Turning a switch from outside its cabinet, this part joins the handle to a coupling inside, and it may leave the wall only at off, by hand. Measured from the outer face of a fixed 1.2 mm disc, whose keyhole is 14.6 mm round with a slot 24.6×6.6 mm at 45° to the handle's arm at off, the coupling's socket takes a tang up to 24 mm wide and 6.4 mm thick, starts 6.1 to 8.1 mm inward and is 23 mm deep; outward, the handle's 31 mm plastic hub starts at 2.3 mm and its 4 mm steel core, with a 12 mm square hole parallel to the arm, at 5.8 mm. It turns 45° each way and carries 250 N × 160 mm = 40 N·m, indoors, 20,000 a year.

The keyhole makes the lock. A tang 23.6 × 6 mm passes its slot only at off; turned 45°, its shoulders lie 11.8 − 7.3 = 4.5 mm behind the disc on each side. A 30.6 mm flange stays outside, 1.8 mm from those shoulders, so the spindle turns freely with the fixed 1.2 mm disc between them.

Flat tang, round neck and square stub come in one investment casting of 16MnCr5. Tang and neck are case hardened, because they rub in the keyhole. The stub stays soft, so that it can be staked over the core.

The tang reaches 23.5 mm inward, which leaves 15 mm in the socket at the worst. The 14 mm neck ends before the coupling begins. In torsion the tang sees 40,000 / (0.28 × 23.6 × 6²) = 168 MPa.

Outside, an 18 mm collar sets the core's height. The 12 mm square fills its hole, at 45° to the tang, and a 14 mm square head holds it down.

The part in FreeCAD (millimetres):

```python
"""Spindle. Drawn with its tang along X; the handle's hub sits on z = 0."""

import math

import FreeCAD as App
import Part
from FreeCAD import Vector

CAST = 0.6
DISC_T = 1.2
TANG_W, TANG_T, TANG_L, TANG_ANGLE, NECK_D, NECK_L, FLANGE_D, FLANGE_T = 23.6, 6, 22, 45, 14, 5.2, 30.6, 2
STUB, STUB_COLLAR, STUB_HEAD, STUB_HEAD_H = 12, 18, 14, 1.2
CORE_T = 4
CORE_Z = 3.5

staked = True

stub, head = (STUB, STUB_HEAD) if staked else (STUB - CAST, STUB - CAST)  # staking swells the stub in its hole

down = Vector(0, 0, -1)
flange = Part.makeCylinder(FLANGE_D / 2, FLANGE_T, Vector(0, 0, 0), down)
neck = Part.makeCylinder(NECK_D / 2, FLANGE_T + NECK_L, Vector(0, 0, 0), down)

# Tang: a flat bar with round ends
r, y = TANG_W / 2, TANG_T / 2
x = math.sqrt(r ** 2 - y ** 2)
z = -FLANGE_T - DISC_T - CAST
profile = Part.Wire([
    Part.LineSegment(Vector(-x, -y, z), Vector(x, -y, z)).toShape(),
    Part.Arc(Vector(x, -y, z), Vector(r, 0, z), Vector(x, y, z)).toShape(),
    Part.LineSegment(Vector(x, y, z), Vector(-x, y, z)).toShape(),
    Part.Arc(Vector(-x, y, z), Vector(-r, 0, z), Vector(-x, -y, z)).toShape(),
])
tang = Part.Face(profile).extrude(Vector(0, 0, -TANG_L))
tang = tang.makeChamfer(1, [e for e in tang.Edges if abs(e.CenterOfMass.z - (z - TANG_L)) < 0.01])

spindle = flange.multiFuse([neck, tang]).removeSplitter()
spindle = spindle.makeFillet(0.6, [
    e for e in spindle.Edges
    if isinstance(e.Curve, (Part.Line, Part.LineSegment)) and abs(e.CenterOfMass.z + FLANGE_T + NECK_L) < 0.1
])

spindle = spindle.fuse(Part.makeCylinder(STUB_COLLAR / 2, CORE_Z)).removeSplitter()
spindle = spindle.makeFillet(1, [
    e for e in spindle.Edges
    if isinstance(e.Curve, Part.Circle) and abs(e.Curve.Radius - STUB_COLLAR / 2) < 0.01 and e.CenterOfMass.z < 1
])

head_h = (STUB_HEAD_H * STUB_HEAD ** 2 + CORE_T * (STUB ** 2 - stub ** 2)) / head ** 2
core = Part.makeBox(stub, stub, CORE_T, Vector(-stub / 2, -stub / 2, CORE_Z))
cap = Part.makeBox(head, head, head_h, Vector(-head / 2, -head / 2, CORE_Z + CORE_T))
for box in (core, cap):
    box.rotate(Vector(0, 0, 0), Vector(0, 0, 1), -TANG_ANGLE)

result = spindle.multiFuse([core, cap]).removeSplitter()
Part.show(result)
```
